Background: a factory robot's swing arm turns on a loose steel pin held in two lugs. Something must keep the pin from creeping out sideways, yet let the workshop draw it.

Requirements, measured from the pin's axis and the lug's outer face:
- The pin is 25 mm across and stands 8.8 mm out of the lug. It has a turned groove, 19 mm across at the root, from 0.2 mm inside the lug's face to 3.2 mm outside it.
- The lug offers two M6 threads, 18 mm either side of the axis and 24 mm above it. At the height of the axis it is about 61 mm wide.
- Creep force along the pin: up to 0.6 kN.
- It sits close to the floor, in dust and some damp.
- 200 a year.

A flat plate that dips into the groove holds the pin both ways and comes off with two screws. It is laser-cut from 3 mm S235, which leaves 0.2 mm of play each way in the 3.4 mm groove, and zinc-plated against damp.

The lower edge is straight and lies 9.6 mm from the axis, 0.1 mm clear of the groove's root. It overlaps the pin's shoulder by 2.9 mm over a chord of 16 mm, an area of about 31 mm². At 0.6 kN that is 19 MPa.

The plate is 58 mm wide, within the lug, and 26.4 mm high. Its 6.6 mm holes let it settle in the groove before the screws are tightened.

The model, in build123d:

```python
"""Keeper."""

from build123d import *

BRACKET = 3
CLEAR = {3: 3.4, 4: 4.5, 5: 5.5, 6: 6.6, 8: 9, 10: 11}  # ISO 273 clearance holes
KEEPER_HOLES = [(-18, 24), (18, 24)]
PIN_GROOVE = (19, 3.4)
CUT = Mode.SUBTRACT


def across(axis, a, b, frame):
    low, high = sorted((a, b))
    plane = {"x": Plane.YZ.offset(low), "y": Plane.XZ.offset(-high), "z": Plane.XY.offset(low)}[axis]
    return Plane(frame * plane.location) if frame else plane, high - low


def slab(axis, a, b, w, h, r=0, at=((0, 0),), mode=Mode.ADD):
    plane, depth = across(axis, a, b, None)
    with BuildSketch(plane) as sketch, Locations(*at):
        RectangleRounded(w, h, r) if r else Rectangle(w, h)
    extrude(sketch.sketch, depth, dir=plane.z_dir, mode=mode)


def boss(axis, a, b, d, at=((0, 0),), mode=Mode.ADD, frame=None):
    plane, depth = across(axis, a, b, frame)
    with BuildSketch(plane) as sketch, Locations(*at):
        Circle(d / 2)
    extrude(sketch.sketch, depth, dir=plane.z_dir, mode=mode)


def holes(axis, a, b, d, at=((0, 0),), frame=None):
    boss(axis, a, b, d, at, CUT, frame)


def span(a, b):
    return (a + b) / 2, abs(b - a)


v, h = span(PIN_GROOVE[0] / 2 + 0.1, 36)
with BuildPart() as part:
    slab("z", 0, BRACKET, 58, h, 3, [(0, v)])
    holes("z", 0, BRACKET, CLEAR[6], KEEPER_HOLES)

result = part.part
```
